Two round cups in a gimbal's arm hold screw heads, a sensor and fine leads, and each needs a lid against rain and fingers. A cup is 45 mm in bore and 48 mm outside; inside a 40 mm circle, leads may lie as close as 0.5 mm to its mouth. One cup opens downward and one to the rear, on an aircraft that shakes and lands hard, so the lid mustn't drop off, yet a technician must get it off without harm. It may stand out 2 mm, and 200 are needed a year.

There is no room for screws between bore and leads, so the lid holds by its own fit. A spigot of 45.08 mm goes 3 mm into the 45 mm bore. That press is light enough for a soft mallet, and its end tapers to 44.4 so that it starts straight.

The spigot is hollowed to 42.6 mm, which leaves a ring of 1.2 mm. It gives a little as it goes in, and the leads keep their space right up to the lid. The face is 1 mm thick and 48 across, flush with the cup.

The underside of the rim is bevelled by 0.4 mm. A thin blade goes in there and lifts the lid without marking the cup. It is turned from 6061-T6, the simplest way to hold hundredths on a fit, and anodised.

The part in FreeCAD (millimetres):

```python
"""Arm cap."""

import FreeCAD as App
import Part
from FreeCAD import Vector


def spin(profile):
    """Revolves a half section of (radius, z)."""
    points = [Vector(r, 0, z) for r, z in profile]
    face = Part.Face(Part.makePolygon(points + points[:1]))
    return face.revolve(Vector(0, 0, 0), Vector(0, 0, 1), 360)


DRIVE_D = 48
CUP_BORE = 45
CAP_FLOOR, CAP_SPIGOT = 1, CUP_BORE + 0.08  # a blade goes under the cap's bevelled rim
CAP_SECTION = [(0, 0), (DRIVE_D / 2 - 0.3, 0), (DRIVE_D / 2, 0.3), (DRIVE_D / 2, CAP_FLOOR - 0.4), (DRIVE_D / 2 - 0.4, CAP_FLOOR), (CAP_SPIGOT / 2, CAP_FLOOR),
               (CAP_SPIGOT / 2, 3.5), (CUP_BORE / 2 - 0.3, 4), (CUP_BORE / 2 - 1.2, 4), (CUP_BORE / 2 - 1.2, CAP_FLOOR), (0, CAP_FLOOR)]

result = spin(CAP_SECTION)
Part.show(result)
```
